- Purpose: keeps spills and melt water in a centrifuge's chamber away from the motor's upper bearing.
- Measure from the motor's axis and its flat top face (z 0), Ø84.
- Fixing points in that face: four M4 threads at (±19, ±19).
- A rubber boot rings the motor; its top lies at z 0, from Ø83 to Ø92. The joint between the two should be covered.
- On the shaft turns a ring of Ø28, from z 4 to z 13, at 14,000 rpm. It must never be touched.
- Above turns the rotor: nothing may stand higher than z 20.
- Chamber: −9 to 40 °C, wiped with 70% ethanol. The rotor is lifted out by hand and may be set down on this part.
- Quantity: 2,000 a year.

Water must find no way down beside the shaft, so the cover is a disc with a raised collar. The collar stands 7 mm above the disc and 1 mm above the turning ring. Its bore is Ø29 to Ø29.4, which leaves at least 0.5 of air round the ring while the cover sits centrally. The M4 screws have 0.25 of play a side in their Ø4.5 holes, and a cover pushed that far over would leave only 0.25. So it must be centred on the ring, with 0.4 shims in the gap, while the screws are tightened; the shims then come out.

A rim of Ø90 reaches down to 0.3 above the boot and hides its joint with the motor.

Glass-filled PBT stands ethanol and keeps its shape in cold and damp, which the running gap needs. It is injection moulded with a 3 mm disc.

Four pillars of Ø12.6 bear straight on the motor, so the screws clamp solid plastic and don't bend the disc. Pockets of Ø8.8 sink the M4 heads 0.6 below the surface, clear of a rotor set down on it. The collar has one flat.

The model, in CadQuery:

```python
"""Motor cover. The motor's top face, z 0 in the brief, lies at z 141 here."""

import cadquery as cq

MOTOR_TOP = 141
MOTOR_SCREWS = [(s * 19, t * 19) for s in (-1, 1) for t in (-1, 1)]
COVER_TOP, COVER_SEAT, COVER_RIM = 148, 144.3, 141.3


def level(z):
    return cq.Workplane("XY", origin=(0, 0, z))


def holes(z, points, d, depth, taper=0):
    """Round holes from the level, downwards."""
    return level(z).pushPoints(points).circle(d / 2).extrude(-depth, taper=taper)


MOTOR_COVER = [(14.5, 145), (42.5, 145), (42.6, COVER_RIM), (45, COVER_RIM), (44.9, COVER_TOP), (18.7, COVER_TOP), (18.5, 155), (14.7, 155)]

cover = (
    cq.Workplane("XZ")
    .polyline(MOTOR_COVER)
    .close()
    .revolve(360, (0, 0, 0), (0, 1, 0))
)
# round the outer top edges of the cover and the collar
for radius, r in [(44.9, 1), (18.5, 0.5)]:
    cover = cover.edges("%CIRCLE").filter(lambda e: abs(e.radius() - radius) < 0.01).fillet(r)

bosses = level(145).pushPoints(MOTOR_SCREWS).circle(6.3).extrude(MOTOR_TOP - 145, taper=2)

# a flat on the collar
flat = (
    cq.Workplane("YZ")
    .polyline([(-18.3, COVER_TOP), (-18.1, 155), (-20, 155), (-20, COVER_TOP)])
    .close()
    .extrude(6, both=True)
)

result = (
    cover.union(bosses)
    .cut(flat)
    .cut(holes(COVER_TOP, MOTOR_SCREWS, 8.8, COVER_TOP - COVER_SEAT, taper=2))
    .cut(holes(COVER_TOP, MOTOR_SCREWS, 4.5, COVER_TOP - MOTOR_TOP))
)
```
